Design the front housing of a desk camera with a touch screen; 20,000 a year, dry rooms. Datum: screen's centre, X right, Y up, Z forward from the back (mm, X/Y pairs).

Glass 49.2x1.2, front at Z 20, on 0.5 tape, takes 50 N; panel behind it 39.6x2, with a driver's ledge 14 wide down to Y -20. Camera -24/28.8: holder 8.5 square, front Z 17; lens 6.6, to Z 19.2; window 9.6x0.5. Light pipe 3.6 at -14.5/31.3 and microphone boot 8.8x6.2 at -6/31.3 seat at Z 18.3. Board front Z 13.4, located by its 1.7 hole at -15.3/22.3 and the encoder's 2 mm peg, to Z 15.2 at the wheel's centre; 2 mm screws reach Z 18.4 at 1.8/31.7, 25.2/11, 15.8/-22.2, -20.4/-17.5, -21/20.5. Wheel 16.7/25.2: 23 across, Z 6.2-10.9, front recess 15.6; stop it after 0.5 towards 235° against 50 N. Speaker box 17.2x13.2: Y 15.7, Z 10.4, X -29.7 to -24.3; tongue on its cap Y 33.6 to 35, back at X -24.3. Bottom USB-C: Z 10.72, plug 12.35x6.5; reset X 9.7. microSD: Y -2.2, Z 14.4. Rear cover: Z 1.5. Room: 80x75x25.

Nearly every neighbour hangs on this piece, so one moulding should locate them all. PC-ABS is tough enough for the thumb and the screen loads; side walls are 1.6 mm with 1 degree of draft.

The outline is a 32.5 mm radius round the screen, grown into a corner for the camera. The glass tape lies on a ledge of 449 mm², so 50 N gives 0.11 MPa. Five 4.4 mm bosses stand from the face to the board and take 5 mm of each screw.

A hub cover stands over the wheel, and its skirt enters the wheel's recess. It is 1.14 mm thick at its root and meets the wheel after 0.5 mm. As a flat wall 13.5 mm wide, loaded 1.45 mm from its root, it sees 25 MPa.

Seven crush ribs centre the camera against four shoulders. Two rails and two pads hold the speaker box. The bottom openings and those at the left pull in different directions, so the mould has two slides.

CAD program (CadQuery, mm):

```python
"""Front shell."""

import math
import cadquery as cq

DRAFT = 1
PIN_DRAFT = 0.6
FIT = 0.1  # play between mouldings
CRUSH, CRUSH_R = 0.2, 0.3  # press of the crush ribs across a fit, twice a moulding's scatter; their radius
BODY_R = 32.5
OUTLINE = ((0, 0, BODY_R), (0.5, 27, 10), (-24.2, 28.7, 8.3))
FACE = ((0, 0, 28), (0, 27, 7.5), (-24, 28.8, 6.3))  # the flat of the face; from it the rim falls to the edge
DEPTH = 20
EDGE_Z = 19.3
EDGE_R = 0.3
SEAM_Z = 1.5
RIM_Z = SEAM_Z + 0.15  # the seam stays a hair open, so that the screws clamp the board
WALL = 1.6
RIB = 1
ROOT_R = 0.4
CEILING_Z = 18.3  # inside of the face
GLASS_D, GLASS_T, GLASS_GAP = 49.2, 1.2, 0.15
TAPE_T = 0.5
LEDGE_Z = DEPTH - GLASS_T - TAPE_T
WELL_D, WELL_Z = 43, 16.5  # room for the panel
PANEL_TAB = (14, 20)
PANEL_KEY, KEY_Z = (2, 18.8), 18.2  # a key on each side of the panel's driver ledge (PANEL_TAB) clocks the screen: its width, how far down it begins, and its top
FLEX_WINDOW = ((-7, 0), (-7, -14), (-9.5, -16.5), (-5, -20), (5, -20), (11.5, -16), (11.5, -6), (8, -4), (8, 0))
CHIP_WINDOW_AT, CHIP_WINDOW = (9.5, 10.8), (9, 8.5)
CAMERA_AT = FACE[2][:2]
WINDOW_D = 9.6
WINDOW_Z = 19.7
MASK_T = 0.2
GUARD_D, GUARD_H, GUARD_NOTCH = 11.4, 0.5, 1
LENS_HOLE = 7
CAMERA_W, CAMERA_Z, CAMERA_H = 8.5, 11.8, 5.2
CAMERA_SEAT_Z = CAMERA_Z + CAMERA_H
CAMERA_RIB, CAMERA_RIB_PITCH = (2.8, 4), 5.8  # length and height of the ribs that grip its holder
DUST_RING_D = 9.6
LIGHT_AT = (-14.5, 31.3)
LIGHT_D = 2.6
LIGHT_BEVEL = 0.4
PIPE_D = 3.6
MIC_AT = (-6, 31.3)
MESH_SEAT, MESH_Z, MESH_BEVEL = (10, 3.2), 19.6, 0.2
MIC_HOLE, MIC_PITCH = 1.5, 2.8
DUCT = (8.8, 6.2)
DUCT_R = 1.2
HOLDER_Z = 16.9  # the frame round light pipe and duct
WHEEL_AT = (16.7, 25.2)
WHEEL_D = 23
WEB_Z = 7.4
WEB_T = 1.4
DISH_D = 15.6
CLICK, CLICK_TURN = 0.5, 235  # travel, and its way from +X: square to the shoulder
SKIRT_Z, SKIRT_FROM = 9.2, 1.6  # the hub cover reaches into the wheel's dish, outward from here, and ends the click
NOTCH_D = WHEEL_D + 2 * CLICK
HUB_D, HUB_Z, HUB_TOP, HUB_EDGE, HUB_WALL = 15.6, 11.2, 17.8, 1.6, 1.6
PEG_D = 2
BOARD_Z = 12.4
BOARD_T = 1
BOARD_TOP = BOARD_Z + BOARD_T
BOARD_PIN_AT, BOARD_PIN_D, BOARD_PIN_BOSS = (-15.3, 22.3), 1.5, 2.6  # with the encoder's peg it locates the board
SCREWS = ((1.8, 31.7), (25.2, 11), (15.8, -22.2), (-20.4, -17.5), (-21, 20.5))
SCREW_L = 8
PILOT_D = 1.6
BOSS_D = 4.4
POST_FLOOR = 2
PILOT_Z = BOARD_Z - POST_FLOOR + SCREW_L + 0.5  # the screws go 5 into their bosses and stop 0.5 short
USB_AXIS = 1.68
PORT_Z = BOARD_Z - USB_AXIS
PORT, PORT_RELIEF, PORT_RELIEF_DEEP = (9.4, 3.7), (12.6, 6.7), 1.25
PIN_HOLE_X, PIN_HOLE_D = 9.7, 2.2
LAMP_SKIN = 0.6  # the left hole is blind: the charge lamp glows through its floor
SPEAKER_Y, SPEAKER_Z, SPEAKER = 15.7, 10.4, (15, 11, 3)
GRILLE_HOLE, GRILLE_PITCH, GRILLE_PANEL, PANEL_R = 1.5, (2.9, 3.3), (15, 9), 1.5
BOX_X = -29.7
BOX_DEEP = 5.4
BOX_WALL = 1.1
BOX = (SPEAKER[0] + 2 * BOX_WALL, SPEAKER[1] + 2 * BOX_WALL)
BOX_BACK, BOX_Z = BOX_X + BOX_DEEP, SPEAKER_Z - BOX[1] / 2
STOOL = ((-28.1, -18.6), (23.9, 32.6), (BOX_Z, CAMERA_Z - 0.2))  # behind the camera
CAP_T = 1
TONGUE = (1.2, 1.4, 6)
GUIDE_Z, GUIDE_LAP, RAMP = (8.5, 5), 1, (0.7, 1.5)  # tips of the two rails that the box slides down, their lap behind it, and a ramp's depth and height
CARD_Y, CARD_SLOT, CARD_SCOOP, CARD_FUNNEL = -2.2, (11.4, 1.3), (13.7, 3.6), 35  # takes a microSD card, 11 x 1
CARD_SOCKET, CARD_X, CARD_Z = (14.7, 14.5, 1.8), -29.3, BOARD_TOP + 1  # a latched card ends in the funnel, within a fingernail's reach
CARD_WAY_R, CARD_R, CARD_FLARE = 4, 0.3, (CARD_SCOOP[1] - CARD_SLOT[1]) / 2
SCOOP_R = CARD_R + CARD_FLARE
LANYARD_TURNS = (108, 162)
LANYARD_W = 1.6
LIP_Z = 3.3
BOX_RIB_PITCH = 4.5


def lean(height, angle=DRAFT):
    return height * math.tan(math.radians(angle))


def polar(radius, angle, about=(0, 0)):
    return about[0] + radius * math.cos(math.radians(angle)), about[1] + radius * math.sin(math.radians(angle))


def teardrop(z, inset=0.0, circles=OUTLINE):
    """Three arcs and the tangents between them, at height z."""
    ways = [math.degrees(math.atan2(b[1] - a[1], b[0] - a[0]) - math.acos((a[2] - b[2]) / math.dist(a[:2], b[:2]))) for a, b in zip(circles, circles[1:] + circles[:1])]
    outline = cq.Workplane(origin=(0, 0, z))
    for k, (x, y, r) in enumerate(circles):
        start, sweep = ways[k - 1], (ways[k] - ways[k - 1]) % 360
        first, middle, last = (polar(r - inset, start + sweep * t, (x, y)) for t in (0, 0.5, 1))
        outline = outline.lineTo(*first) if k else outline.moveTo(*first)
        outline = outline.threePointArc(middle, last)
    return outline.close()


def from_left(x, y, z):
    """A workplane that looks into the left side: across it run Y, then Z."""
    return cq.Workplane(cq.Plane(origin=(x, y, z), xDir=(0, 1, 0), normal=(1, 0, 0)))


def from_below(x, y, z):
    """A workplane that looks into the bottom."""
    return cq.Workplane(cq.Plane(origin=(x, y, z), xDir=(1, 0, 0), normal=(0, 1, 0)))


def cone(bottom, top, height, at):
    """A frustum that stands on the point at."""
    return cq.Solid.makeCone(bottom, top, height, cq.Vector(*at), cq.Vector(0, 0, 1))


def cylinder(radius, height, at):
    return cq.Workplane(origin=at).circle(radius).extrude(height)


def rounded(length, width, radius):
    return cq.Sketch().rect(length, width).vertices().fillet(radius)


def flared_slot(plane, length, width, height, flare):
    """A slot whose outline grows by flare over its height."""
    return (
        plane.slot2D(length, width)
        .workplane(offset=height)
        .slot2D(length + 2 * flare, width + 2 * flare)
        .loft(ruled=True)
    )


def rail(length, height):
    """A rib that hangs from z = 0 and bears with its round end at x = 0; a ramp at its tip leads the other piece in."""
    ramp = (
        cq.Workplane("XZ")
        .polyline([(0, RAMP[1] - height), (0, -height), (RAMP[0], -height)])
        .close()
        .extrude(RIB, both=True)
    )
    return flared_slot(cq.Workplane(origin=(length / 2, 0, 0)), length, RIB, -height, -lean(height, PIN_DRAFT)).cut(ramp)


def hub_skirt():
    """The wall of the wheel's dish meets it at the end of the click, in line with the thumb, so that the encoder takes no overload."""
    high, radius = HUB_Z - SKIRT_Z, DISH_D / 2 - FIT + lean(SKIRT_Z - WEB_Z - WEB_T)
    return (
        cq.Workplane(obj=cone(radius, radius + lean(high), high, (*polar(CLICK - FIT, CLICK_TURN, WHEEL_AT), SKIRT_Z)))
        .faces("<Z")
        .edges()
        .chamfer(0.2)
        .cut(cone(HUB_D / 2 - HUB_WALL + lean(high), HUB_D / 2 - HUB_WALL, high, (*WHEEL_AT, SKIRT_Z)))
        .cut(
            cq.Workplane(origin=(*polar(-SKIRT_FROM, CLICK_TURN, WHEEL_AT), SKIRT_Z))
            .transformed(rotate=(0, 0, CLICK_TURN))
            .box(HUB_D, 2 * HUB_D, high, centered=(False, True, False))
        )
    )


def shell_skin():
    rim = cq.Solid.makeLoft([teardrop(EDGE_Z, lean(EDGE_Z - RIM_Z)).val(), teardrop(DEPTH, circles=FACE).val()], True)
    hub = (
        cq.Workplane(obj=cone(HUB_D / 2, HUB_D / 2 - lean(HUB_TOP - HUB_Z), HUB_TOP - HUB_Z, (*WHEEL_AT, HUB_Z)))
        .faces(">Z")
        .edges()
        .fillet(HUB_EDGE)
    )
    notch = cq.Workplane(origin=(*CAMERA_AT, DEPTH + FIT))
    return (
        teardrop(RIM_Z)
        .extrude(EDGE_Z - RIM_Z, taper=DRAFT)
        .union(rim)
        .edges()
        .filter(lambda e: abs(e.Center().z - EDGE_Z) < 0.01)
        .fillet(EDGE_R)
        .union(hub)
        .union(hub_skirt())
        .union(cone(GUARD_D / 2 + 0.3, GUARD_D / 2 - 0.1, GUARD_H, (*CAMERA_AT, DEPTH)))  # guard ring round the camera's window
        .faces(">Z")
        .edges()
        .fillet(0.4)
        .cut(notch.box(2 * GUARD_D, GUARD_NOTCH, GUARD_H, centered=(True, True, False)))
        .cut(notch.box(GUARD_NOTCH, 2 * GUARD_D, GUARD_H, centered=(True, True, False)))
    )


def shell_room():
    """The hollow of the front shell, with all that stands in it."""
    room = teardrop(0, WALL - lean(RIM_Z)).extrude(CEILING_Z, taper=DRAFT).faces(">Z").edges().fillet(ROOT_R)

    # notch for the wheel; room for the encoder under the hub cover
    room = room.union(cone(NOTCH_D / 2 + lean(HUB_Z), NOTCH_D / 2, HUB_Z, (*WHEEL_AT, 0)))
    room = room.union(cone(HUB_D / 2 - HUB_WALL + lean(HUB_Z), HUB_D / 2 - HUB_WALL - lean(HUB_TOP - WALL - HUB_Z), HUB_TOP - WALL, (*WHEEL_AT, 0)))
    room = room.cut(hub_skirt())

    # two mouths of the lanyard's channel
    for turn in LANYARD_TURNS:
        room = room.union(
            cq.Workplane(origin=(*polar(OUTLINE[2][2] - WALL / 2, turn, OUTLINE[2]), 0))
            .transformed(rotate=(0, 0, turn))
            .rect(3 * WALL, LANYARD_W + 2 * lean(LIP_Z, 3))
            .extrude(LIP_Z, taper=3)
        )

    # way for the corner of the card socket
    corner, way_h = cq.Vector(CARD_X, CARD_Y - CARD_SOCKET[0] / 2, 0), BOARD_TOP + CARD_SOCKET[2] + 0.5
    way_at = corner - corner.normalized() * (CARD_WAY_R - 0.35)
    room = room.union(cone(CARD_WAY_R + lean(way_h), CARD_WAY_R, way_h, way_at.toTuple()))

    # underside of the display's ledge and well
    ledge, well = GLASS_D / 2 + GLASS_GAP + RIB, WELL_D / 2 + RIB
    room = room.cut(
        cq.Workplane("XZ")
        .polyline([(0, WELL_Z - RIB), (well, WELL_Z - RIB), (well + 0.2, LEDGE_Z - RIB), (ledge, LEDGE_Z - RIB), (ledge + 0.5, CEILING_Z + 1), (0, CEILING_Z + 1)])
        .close()
        .revolve(360, (0, 0, 0), (0, 1, 0))
    )

    # frames that grip the microphone duct by its ends, and the light pipe by three crush ribs
    holder_h = CEILING_Z - HOLDER_Z
    duct = cq.Workplane(origin=(*MIC_AT, HOLDER_Z))
    light = cq.Workplane(origin=(*LIGHT_AT, HOLDER_Z))
    room = room.cut(
        cq.Workplane(origin=((LIGHT_AT[0] + SCREWS[0][0]) / 2 - 1, MIC_AT[1], HOLDER_Z))
        .slot2D(SCREWS[0][0] - LIGHT_AT[0] + PIPE_D, PIPE_D + 2 * RIB)
        .extrude(holder_h)
        .union(duct.placeSketch(rounded(DUCT[0] + 2 * RIB, DUCT[1] + 2 * RIB, RIB / 2)).extrude(holder_h))
        .cut(duct.placeSketch(rounded(DUCT[0] - CRUSH, DUCT[1], DUCT_R)).extrude(holder_h))
        .cut(light.circle(PIPE_D / 2 + FIT).extrude(holder_h))
        .union(light.polarArray((PIPE_D - CRUSH) / 2 + CRUSH_R, 0, 360, 3).circle(CRUSH_R).extrude(holder_h))
    )
    # lead-in
    room = room.union(cone(PIPE_D / 2 + 0.2, PIPE_D / 2 - 0.2, 0.4, (*LIGHT_AT, HOLDER_Z)))
    room = room.union(duct.placeSketch(rounded(DUCT[0] + 0.4, DUCT[1] + 0.4, DUCT_R + 0.2)).extrude(0.4, taper=45))

    # the camera's pocket: a shoulder at each corner of its holder, and ribs that centre and clock it
    seat_h = CEILING_Z - CAMERA_SEAT_Z
    camera = cq.Workplane(origin=(*CAMERA_AT, CAMERA_SEAT_Z))
    room = room.cut(
        camera.rect(CAMERA_W, CAMERA_W)
        .extrude(seat_h)
        .union(camera.rarray(CAMERA_W, CAMERA_W, 2, 2).rect(2 * RIB, 2 * RIB).extrude(seat_h))
        .cut(camera.circle(DUST_RING_D / 2 + 2 * FIT).extrude(seat_h))
        .cut(
            cq.Workplane(origin=(BOX_BACK + FIT - BOX_DEEP, SPEAKER_Y - BOX[0] / 2 + 2 * FIT, CAMERA_SEAT_Z))
            .box(BOX_DEEP, BOX[0], seat_h, centered=False)
        )
    )
    ribs = [
        cq.Location((*CAMERA_AT, CEILING_Z), (0, 0, 1), turn) * cq.Location(((CAMERA_W - CRUSH) / 2, side * CAMERA_RIB_PITCH / 2, 0))
        for turn in (0, 90, 180, 270)
        for side in (1, -1)
    ]
    rib = rail(*CAMERA_RIB).val()
    for place in ribs[:-1]:  # the speaker box lies where the eighth would stand
        room = room.cut(cq.Workplane(obj=rib.moved(place)))

    # pad behind the bottom port's relief
    room = room.cut(
        cq.Workplane(origin=(0, PORT_RELIEF_DEEP + RIB - BODY_R - 2, CEILING_Z))
        .rect(PORT_RELIEF[0] + 2 * RIB, 4)
        .extrude(PORT_Z - PORT_RELIEF[1] / 2 - RIB - CEILING_Z, taper=PIN_DRAFT)
    )

    # bosses for the screws and the encoder's peg
    boss_h = CEILING_Z - BOARD_TOP
    for at in (*SCREWS, WHEEL_AT):
        room = room.cut(cone(BOSS_D / 2, BOSS_D / 2 + lean(boss_h), boss_h, (*at, BOARD_TOP)))
    for at in SCREWS:
        room = room.union(cylinder(PILOT_D / 2, PILOT_Z - BOARD_TOP, (*at, BOARD_TOP)))
        room = room.union(cone(PILOT_D / 2 + 0.3, PILOT_D / 2, 0.3, (*at, BOARD_TOP)))
    room = room.union(cylinder(PEG_D / 2 + FIT, HUB_TOP - BOARD_TOP, (*WHEEL_AT, BOARD_TOP)))
    room = room.union(cone(PEG_D / 2 + FIT + 0.3, PEG_D / 2 + FIT, 0.3, (*WHEEL_AT, BOARD_TOP)))
    room = room.cut(cone(BOARD_PIN_BOSS / 2, BOARD_PIN_BOSS / 2 + lean(boss_h), boss_h, (*BOARD_PIN_AT, BOARD_TOP)))
    room = room.cut(cylinder(BOARD_PIN_D / 2, BOARD_T, (*BOARD_PIN_AT, BOARD_Z)))
    room = room.cut(cone(BOARD_PIN_D / 4, BOARD_PIN_D / 2, 1, (*BOARD_PIN_AT, BOARD_Z - 1)))

    # two pads over the speaker box, which the cover's ribs hold from behind
    pad_z = BOX_Z + BOX[1] + FIT
    room = room.cut(
        cq.Workplane(origin=(BOX_X, SPEAKER_Y, pad_z))
        .pushPoints([(0, -1.5 * BOX_RIB_PITCH), (0, 1.5 * BOX_RIB_PITCH)])
        .rect(5, RIB)
        .extrude(CEILING_Z - pad_z)
    )

    # its rails: one hooks round its lower end, one stands behind the cap's tongue; the gasket presses it on both
    box_end, cap_end = SPEAKER_Y - BOX[0] / 2 - FIT, STOOL[1][1] + CAP_T + 2 * FIT
    hook_l = BODY_R + BOX_BACK + RIB - WALL / 2
    room = room.cut(
        cq.Workplane(origin=(BOX_BACK + RIB - hook_l / 2, box_end - RIB / 2, CEILING_Z))
        .rect(hook_l, RIB)
        .extrude(GUIDE_Z[0] - CEILING_Z, taper=PIN_DRAFT)
    )
    room = room.cut(
        cq.Workplane(origin=(BOX_BACK + RIB / 2, box_end + (GUIDE_LAP + FIT - RIB) / 2, CEILING_Z))
        .rect(RIB, RIB + GUIDE_LAP + FIT)
        .extrude(GUIDE_Z[0] - CEILING_Z, taper=PIN_DRAFT)
    )
    room = room.cut(
        cq.Workplane(origin=(BOX_BACK + 0.6 * RIB, cap_end + (TONGUE[1] + WALL / 2) / 2, CEILING_Z))
        .rect(1.2 * RIB, TONGUE[1] + WALL / 2)
        .extrude(GUIDE_Z[1] - CEILING_Z, taper=PIN_DRAFT)
    )
    for tip, y, lap in zip(GUIDE_Z, (box_end, cap_end), (GUIDE_LAP + FIT, TONGUE[1] - FIT)):  # ramps
        room = room.union(
            cq.Workplane("XZ", origin=(0, y, 0))
            .polyline([(BOX_BACK, tip), (BOX_BACK + RAMP[0], tip), (BOX_BACK, tip + RAMP[1])])
            .close()
            .extrude(-lap)
        )
    return room


shell = shell_skin().cut(shell_room())

# seat of the glass
shell = shell.cut(cone(GLASS_D / 2 + GLASS_GAP - lean(2), GLASS_D / 2 + GLASS_GAP, 2, (0, 0, LEDGE_Z)))
shell = shell.cut(cone(WELL_D / 2 - lean(2), WELL_D / 2, 2, (0, 0, WELL_Z)))

# the panel enters the keys before the glass meets its tape
side, high = PANEL_TAB[0] / 2 + FIT, KEY_Z - WELL_Z
key = (
    from_below(0, -PANEL_KEY[1], WELL_Z)
    .polyline([(side, 0), (side + PANEL_KEY[0], 0), (side + PANEL_KEY[0], -high), (side + 0.5, -high), (side, 0.5 - high)])
    .close()
    .extrude(PANEL_KEY[1] - WELL_D / 2 + 1)
)
shell = shell.union(key).union(key.mirror("YZ"))

flex_window = cq.Workplane(origin=(0, 0, WELL_Z)).polyline(FLEX_WINDOW).close().extrude(-RIB).edges("|Z").fillet(0.6)
chip_window = cq.Workplane(origin=(*CHIP_WINDOW_AT, WELL_Z)).rect(*CHIP_WINDOW).extrude(-RIB).edges("|Z").fillet(0.6)
shell = shell.cut(flex_window).cut(chip_window)

shell = shell.cut(cylinder(WINDOW_D / 2 + FIT, 2, (*CAMERA_AT, WINDOW_Z - MASK_T)))
shell = shell.cut(cq.Workplane(origin=(*MIC_AT, MESH_Z)).slot2D(*MESH_SEAT).extrude(1))
shell = shell.cut(flared_slot(cq.Workplane(origin=(*MIC_AT, DEPTH - MESH_BEVEL)), *MESH_SEAT, 2 * MESH_BEVEL, 2 * MESH_BEVEL))
shell = shell.cut(cone(LIGHT_D / 2, LIGHT_D / 2 + LIGHT_BEVEL, LIGHT_BEVEL, (*LIGHT_AT, DEPTH - LIGHT_BEVEL)))
shell = shell.cut(cone(LENS_HOLE / 2 + 0.3, LENS_HOLE / 2, 0.3, (*CAMERA_AT, CEILING_Z)))  # lead-in for the lens
shell = shell.cut(cylinder(LENS_HOLE / 2, DEPTH - CEILING_Z, (*CAMERA_AT, CEILING_Z)))
shell = shell.cut(cylinder(LIGHT_D / 2, DEPTH - CEILING_Z, (*LIGHT_AT, CEILING_Z)))
shell = shell.cut(
    cq.Workplane(origin=(*MIC_AT, CEILING_Z))
    .pushPoints([(-MIC_PITCH, 0), (0, 0), (MIC_PITCH, 0)])
    .circle(MIC_HOLE / 2)
    .extrude(DEPTH - CEILING_Z)
)

# USB-C port, and the hole for the reset pin
shell = shell.cut(from_below(0, -BODY_R, PORT_Z).slot2D(*PORT).extrude(5))
shell = shell.cut(from_below(PIN_HOLE_X, -BODY_R, PORT_Z).circle(PIN_HOLE_D / 2).extrude(5))
# its blind twin
shell = shell.cut(
    from_below(-PIN_HOLE_X, -BODY_R, PORT_Z)
    .circle(PIN_HOLE_D / 2)
    .extrude(5)
    .cut(cylinder(BODY_R - lean(PORT_Z - RIM_Z) - WALL + LAMP_SKIN, DEPTH, (0, 0, 0)))
)
shell = shell.cut(flared_slot(from_below(0, -BODY_R, PORT_Z), *PORT_RELIEF, PORT_RELIEF_DEEP, -lean(PORT_RELIEF_DEEP, 2)))

# speaker grille
shell = shell.cut(from_left(-BODY_R, SPEAKER_Y, SPEAKER_Z).placeSketch(rounded(*GRILLE_PANEL, PANEL_R)).extrude(0.4))
shell = shell.cut(from_left(-BODY_R, SPEAKER_Y, SPEAKER_Z).rarray(*GRILLE_PITCH, 4, 2).circle(GRILLE_HOLE / 2).extrude(WALL + 0.5))

# card slot, in a funnel that leads the card to its socket and takes a fingernail
shell = shell.cut(from_left(-BODY_R, CARD_Y, CARD_Z).placeSketch(rounded(*CARD_SLOT, CARD_R)).extrude(3.5))
shell = shell.cut(
    from_left(-BODY_R, CARD_Y, CARD_Z)
    .placeSketch(rounded(*CARD_SCOOP, SCOOP_R))
    .extrude(CARD_FLARE / lean(1, CARD_FUNNEL), taper=CARD_FUNNEL)
)

result = shell
```
